Job: carry a track sprocket's shaft outside the hull wall of a firefighting robot, keep water out, and locate the track frame.

- Datum: the wall's outer face, outward positive.
- Two 6007 bearings (35 × 62 × 14) with centres at 11 and 63; a 35 × 62 × 7 lip seal outside them.
- The wall is 3 thick with a 71 hole. Behind it a pad has a 70.05 bore, 4.5 deep, which sets the centre.
- Six M8 screws on a 115 circle pass through into the gearbox. Two M6 threads in the pad, on the same circle, hold the housing while the gearbox is fitted; they are opposite each other, each midway between two M8 screws.
- The frame's plate, 4 thick with an 80.3 hole, sits at 68 to 72.
- Radial loads: 6.0 kN on the outer bearing and 2.9 on the inner; twice that when a stone jams in the track.
- Mud and hose water outside. Yearly need: 200.

Everything that matters here is concentric, so the housing is turned from 6061-T6 bar and then drilled.

A 70 mm pilot, 7 long, reaches through the wall into the pad. The 144 × 12 flange takes the screws, and the nose is 80 across and reaches 82 out from the wall, so it passes right through the frame's plate and centres it.

The 62.02 bore runs in one pass from the outer end to a shoulder at 4, so both bearings share one axis and their outer rings can slide. A circlip groove at 70 keeps them in; the lip seal fits in the same bore beyond it. The wall round the bearings is 9 mm.

In the flange's face an O-ring groove, 4 wide and 2.3 deep, lies on a 133 circle. That is outside the screws, so no water creeps behind the flange to the pilot or the screw holes; the screws' heads need seals of their own. The flange has six 9 mm and two 6.6 mm holes.

The model, in build123d:

```python
"""Bearing housing."""

import math
from build123d import *

CUT = Mode.SUBTRACT
Z = Vector(0, 0, 1)
CLEAR = {3: 3.4, 4: 4.5, 5: 5.5, 6: 6.6, 8: 9, 10: 11, 12: 13.5, 20: 21}  # clearance holes for metric screws, by thread size
LEAD_IN = 0.5
SLIP = 0.02  # the bearings' outer rings slide: the seat's diameter over theirs (H7)
REDUCER_PCD = 115
DRIVE_BEARING = (35, 62, 14)  # 6007
CARRIER_FLANGE, CARRIER_D, CARRIER_L, CARRIER_PILOT, CARRIER_RING, CARRIER_RIM = 12, 80, 82, 70, 133, 144
DRIVE_SEATS = (4, 56)  # the bearings, out from the wall


def way(angle, z=0):
    return Vector(math.cos(math.radians(angle)), math.sin(math.radians(angle)), z)


def circle_of(pcd, count, start=0):
    return [(way(start + 360 * k / count).X * pcd / 2, way(start + 360 * k / count).Y * pcd / 2) for k in range(count)]


def toward(point, direction):
    return Plane(origin=Vector(point), z_dir=Vector(direction)).location


def profile(*points):
    """Half section of a round piece from (diameter, z) or (diameter, z, chamfer)."""
    corners, out = [Vector(p[0] / 2, 0, p[1]) for p in points], []
    for k, (p, c) in enumerate(zip(points, corners)):
        out += [c + (n - c).normalized() * p[2] for n in (corners[k - 1], corners[(k + 1) % len(corners)])] if len(p) > 2 else [c]
    return Face(Wire.make_polygon(out))


def drilled(at, along, d, depth):
    return {"at": list(Vector(at)), "along": list(Vector(along)), "d": d, "depth": depth}


def drill(holes):
    tools = []
    for h in holes:
        d, depth = h["d"], h["depth"]
        mouth = [(h["tap"], 0), (h["tap"], h["tap_depth"]), (d, h["tap_depth"])] if "tap" in h else [(d, 0)]
        tools.append(Solid.revolve(profile((0, 0), *mouth, (d, depth), (0, depth + 0.3 * d)), 360, Axis.Z).moved(toward(h["at"], h["along"])))
    add(tools, mode=CUT)


HOLDING_SCREWS = circle_of(REDUCER_PCD, 2, 90)  # they hold the housing while the reducer is slid onto its shaft
CARRIER_HOLES = [drilled((x, y, CARRIER_FLANGE), -Z, CLEAR[d], CARRIER_FLANGE + 2) for d, spots in ((8, circle_of(REDUCER_PCD, 6)), (6, HOLDING_SCREWS)) for x, y in spots]
CLIP_Z, CLIP_GROOVE = DRIVE_SEATS[1] + DRIVE_BEARING[2], 65
RING_GROOVE = (4, 2.3)  # width and depth for a cord of 3, which runs outside the screws


def bearing_housing_blank():
    d = DRIVE_BEARING[1] + SLIP
    with BuildPart() as housing:
        revolve(profile((d - 7, -7), (CARRIER_PILOT, -7, LEAD_IN), (CARRIER_PILOT, 0), (CARRIER_RIM, 0, LEAD_IN), (CARRIER_RIM, CARRIER_FLANGE, 1), (CARRIER_D, CARRIER_FLANGE, 3), (CARRIER_D, CARRIER_L, 1),
                        (d, CARRIER_L, 1), (d, CLIP_Z + 2.15), (CLIP_GROOVE, CLIP_Z + 2.15), (CLIP_GROOVE, CLIP_Z), (d, CLIP_Z), (d, DRIVE_SEATS[0]), (d - 7, DRIVE_SEATS[0])), Axis.Z)  # groove for DIN 472 62
    return housing.part


w, deep = RING_GROOVE
with BuildPart() as housing:
    add(bearing_housing_blank())
    revolve(profile((CARRIER_RING - w, 0), (CARRIER_RING + w, 0), (CARRIER_RING + w, deep), (CARRIER_RING - w, deep)), Axis.Z, mode=CUT)
    drill(CARRIER_HOLES)

result = housing.part
```
